This conductor takes 6 A from a wire clamp to a relay contact, past a bridging contact, in 70 °C air. Datum: the relay bay's floor. x runs along it, y inward, z across the socket from its outside. Room in z is 0.8 to 5.4 mm.

- Wire, up to 2.5 mm²: its axis enters the terminal face at x -30.9, y 4.6, square to the face and 55° to x, and ends about 12 mm in. The conductor's clamping face lies 1.2 mm from that axis, on the bay side.
- Clamp spring: its window, 2.6 mm wide, crosses 3.7 mm below the terminal face and must slip over the conductor's end.
- Bridging contact: weld tab 2 mm wide, face centred on x -15.6, y 21.1, rising 20° from x. Join on its bay side.
- Relay contact: weld tab facing -x at x -10.8, y 4.5 to 6.5. The contact's body fills z up to 3.1 and y up to 7.6. Beside it a moving part needs the room up to y 4.3.

We need 500,000 a year.

Brass C260 strip, 0.8 mm thick, suits a progressive die: notch, emboss, cut off, bend, then tin. The bar stands edgewise, 4.4 mm wide, which leaves 0.1 mm to each wall.

Two bends take it from the clamp along the bridging tab and back up to the relay contact. Their inner radius is 0.8 mm, one thickness.

The clamp end is cut to 2.4 mm wide, so the spring's window passes with 0.1 mm each side. Below it an embossed rib, 0.25 mm high, lies across the wire and bites into it.

At the other end a notch 3.5 mm long clears the contact's body and leaves 2.2 mm of width. That is the thinnest section: 6 A / (0.8 x 2.2 mm²) = 3.4 A/mm². The die's 1.5 mm pilot hole sits 13 mm from the clamp end, beyond the wire, where 2.3 mm² remains.

The model, in build123d:

```python
"""Bar 14.

x and y are the brief's, but z = 0 is the middle of the bar's width, 3.1 mm from the socket's outside.
The comb's contact is the bridging contact, and the pin contact is the relay contact.
The functions also shape the socket's other four bars, two of which end on a circuit board.
"""

from functools import cache
from build123d import *

WIDTH = 6.2
SKIN = 0.8
PLAY = 0.1
MID = WIDTH / 2
RIM = WIDTH - SKIN
BAY_X = 1.2
PIN_Z = 2
LOAD_PITCH = 5.04
PIN_SPAN = 25.2
LOAD_PINS = [BAY_X - PIN_SPAN / 2 + i * LOAD_PITCH for i in range(3)]  # 14, 11, 12
FACE_X = 24.3
FACE_STEP = 9
TIER = 19.4
FACE_ANGLE = 35
NOSE_V = 2.8
SLOT_X = 22.4
SLOT_Y = 19.7
SLOT_STEP = 9.5
SLOT_ANGLE = -20
BAR_T = 0.8
BAR_W = 4.4
BAR_R = 0.8
BAR_U = 6.4
TIP_W, TIP_V, SHOULDER_V, TAIL_W, TAIL_X, SEAT_L = 2.4, NOSE_V + PLAY, 5.4, 1, 11.4, 1.8
RIB_V, RIB_W, RIB_L, RIB_H = 7.2, 0.8, 2.4, 0.25  # embossed across the bar, it bites into the wire
PILOT_D, PILOT_AT = 1.5, 13  # the die's pilot hole lies beyond the wire's end
A2_X, A2_Y, NC_X, NC_FOOT, NC_Y, PAST_COMB = 22, 27.8, -33.2, 53, 47.3, 10  # where the bars turn
LOOP_V = 11.2
LEAF_T = 0.3
LEAF_W = 2.2
LEAF_R = 0.75
TAB_H = RIM - PLAY - PIN_Z
LAP_Y, LAP_L, LAP_W = 4.4, 3.5, TAB_H - LEAF_W / 2  # a load bar's end lies on its contact's edge, against the tab
COMB_SPREAD = 0.15
COMB_BAR = LEAF_R + COMB_SPREAD + (LEAF_T + BAR_T) / 2
BOARD_Z = 3.9
LOAD_BARS, COIL_BARS = ("14", "11", "12"), ("A1", "A2")
PLACES = {n: (end, k) for end, names in ((Rot(Y=180), LOAD_BARS), (Rot(Y=0), COIL_BARS)) for k, n in enumerate(names)}
FACES = {n: end * Pos(FACE_X + k * FACE_STEP, k * TIER) * Rot(Z=FACE_ANGLE) for n, (end, k) in PLACES.items()}
SLOTS = {n: end * Pos(SLOT_X + k * SLOT_STEP, SLOT_Y + k * TIER) * Rot(Z=SLOT_ANGLE)
         for n, (end, k) in PLACES.items() if n != "12"}
AHEAD = (Align.MIN, Align.CENTER, Align.MIN)


def at(frame, u, v):
    return (frame * Pos(u, v)).position


def meet(a, b, c, d):
    """Where the line through a and b crosses the line through c and d."""
    return a + (b - a) * ((c - a).cross(d - c).Z / (b - a).cross(d - c).Z)


def band(line, width):
    """A strip of that width along a centre line."""
    with BuildSketch() as strip:
        trace(line.edges(), width)
    return strip.sketch


def bar_path(name):
    """From the clamp, along the comb's contact or the foot, to the pin contact or the board."""
    clamp = at(FACES[name], BAR_U, TIP_V), at(FACES[name], BAR_U, LOOP_V)
    x, end = LOAD_PINS[PLACES[name][1]] + LEAF_R - (LEAF_T + BAR_T) / 2, TAIL_X - TAIL_W / 2
    run = [at(SLOTS[name], -s, -COMB_BAR) if name in SLOTS else Vector(s, NC_FOOT) for s in (0, PAST_COMB)]
    turn_x = {"14": x, "11": run[1].X, "12": NC_X, "A1": end, "A2": A2_X}[name]
    turn = meet(*run, Vector(turn_x, 0), Vector(turn_x, 1))
    rest = {"14": [(x, LAP_Y)], "11": [(x, turn.Y), (x, LAP_Y)], "12": [(NC_X, NC_Y), (x, NC_Y), (x, LAP_Y)],
            "A1": [], "A2": [(A2_X, A2_Y), (end, A2_Y)]}[name]
    return [(p.X, p.Y) for p in (clamp[0], meet(*clamp, *run), turn)] + rest


def bar_end(name):
    """On a bar's last end, with x back along the bar."""
    before, end = map(Vector, bar_path(name)[-2:])
    return Plane(end, before - end, (0, 0, 1)).location


@cache
def bar_line(name):
    with BuildLine() as line:
        FilletPolyline(*bar_path(name), radius=BAR_R + BAR_T / 2)
    return line.wire()


def pilot(name):
    """On a bar's pilot hole, with z through the bar."""
    line = bar_line(name)
    way = line % (PILOT_AT / line.length)
    return Plane(line @ (PILOT_AT / line.length), way, (way.Y, -way.X, 0))


name = "14"

with BuildPart() as bar:
    with BuildSketch():
        add(band(bar_line(name), BAR_T))
    extrude(amount=BAR_W / 2, both=True)
    with Locations(FACES[name] * Pos(BAR_U, SHOULDER_V / 2)), Locations((0, 0, TIP_W), (0, 0, -TIP_W)):
        Box(2 * BAR_T, SHOULDER_V, TIP_W, mode=Mode.SUBTRACT)  # the tip passes the spring's window
    for side, mode in ((1, Mode.ADD), (-1, Mode.SUBTRACT)):  # the clamping rib
        with BuildSketch(Plane(FACES[name] * Pos(BAR_U + side * BAR_T / 2, RIB_V) * Plane.YZ.location)):
            Rectangle(RIB_W + 2 * RIB_H, RIB_L + 2 * RIB_H)
        extrude(amount=RIB_H, taper=45, mode=mode)
    with Locations(pilot(name)):
        Cylinder(PILOT_D / 2, 2 * BAR_T, mode=Mode.SUBTRACT)
    if name in COIL_BARS:  # the board lies in this notch, behind the solder tail
        with Locations(bar_end(name) * Pos(TAIL_W, 0, BOARD_Z - MID)):
            Box(SEAT_L, 2 * BAR_T, BAR_W, align=AHEAD, mode=Mode.SUBTRACT)
    else:  # the pin contact lies in this one
        with Locations(bar_end(name) * Pos(Z=-BAR_W / 2 - LAP_W)):
            Box(LAP_L, 2 * BAR_T, BAR_W, align=AHEAD, mode=Mode.SUBTRACT)

result = bar.part
```
